We need the uprights of the frame that carries the equipment floor, electronics and roof of a sweeping robot. There are four in each machine, so 1,200 a year, and I'd like one item for all four places.

Heights count from the top of the foot plate that each stands on.
- Foot plate: 37 wide under the upright.
- Top rail, 25 mm square tube: underside at 463.
- Middle rail, the same tube, butts against one side between 200 and 225.
- On the rear pair only, a service panel lies against the rear face. Its M5 screws sit on the centreline at 364 and 434.

The frame and its load weigh about 50 kg; braking reaches 4 m/s². A lift actuator can pull 1,200 N straight down, 44 from the axis of one front upright. The parts are welded together and stand inside the body, in damp air.

Square tube of 25 × 3 in S235 matches the rails, so every joint is a flat butt that welds flush. It is sawn square to 463 mm; no end needs shaping.

Strength doesn't set the section. Braking puts 50 × 4 / 4 = 50 N on each post's top, and 50 × 463 / 1,560 is 15 MPa at the foot. The actuator adds 5 MPa of direct stress and at most 1,200 × 44 / 1,560 = 34 MPa of bending. What counts is the wall: 3 mm gives an M5 rivet nut a firm grip and is easy to weld.

Two 7 mm holes for those nuts go through the rear wall only, at 364 and 434 mm. The front posts don't need them, but drilling all four alike in one jig saves a second item and a chance to mix them up. The whole frame is powder coated after welding.

CAD program (OpenSCAD, mm):

```openscad
// Post.

$fn = 96;
eps = 0.01;

RIVET_NUT_HOLE = 7;
BELT_Z = 433;
SKIRT_T = 2;
DECK_Z = BELT_Z - SKIRT_T;
PLATE = 6;  // thickness of the foot plate
TUBE = 25;
TUBE_WALL = 3;
TOP_Z = 925;
PANEL_Z = 836;
PANEL_SCREWS = [-35, 35];  // heights from the middle of the panel

foot = DECK_Z + PLATE;


module rounded_square(size, r) {
    offset(r = r)
        square(size - 2 * r, center = true);
}

// A length of EN 10305-5 square tube.
module square_tube(size, wall, long) {
    linear_extrude(height = long)
        difference() {
            rounded_square(size, 1.5 * wall);
            rounded_square(size - 2 * wall, wall / 2);
        }
}


difference() {
    square_tube(TUBE, TUBE_WALL, TOP_Z - TUBE - foot);

    for (z = PANEL_SCREWS)
        translate([-TUBE / 2 - eps, 0, PANEL_Z + z - foot])
            rotate([0, 90, 0])
                cylinder(d = RIVET_NUT_HOLE, h = TUBE_WALL + 2 * eps);
}
```
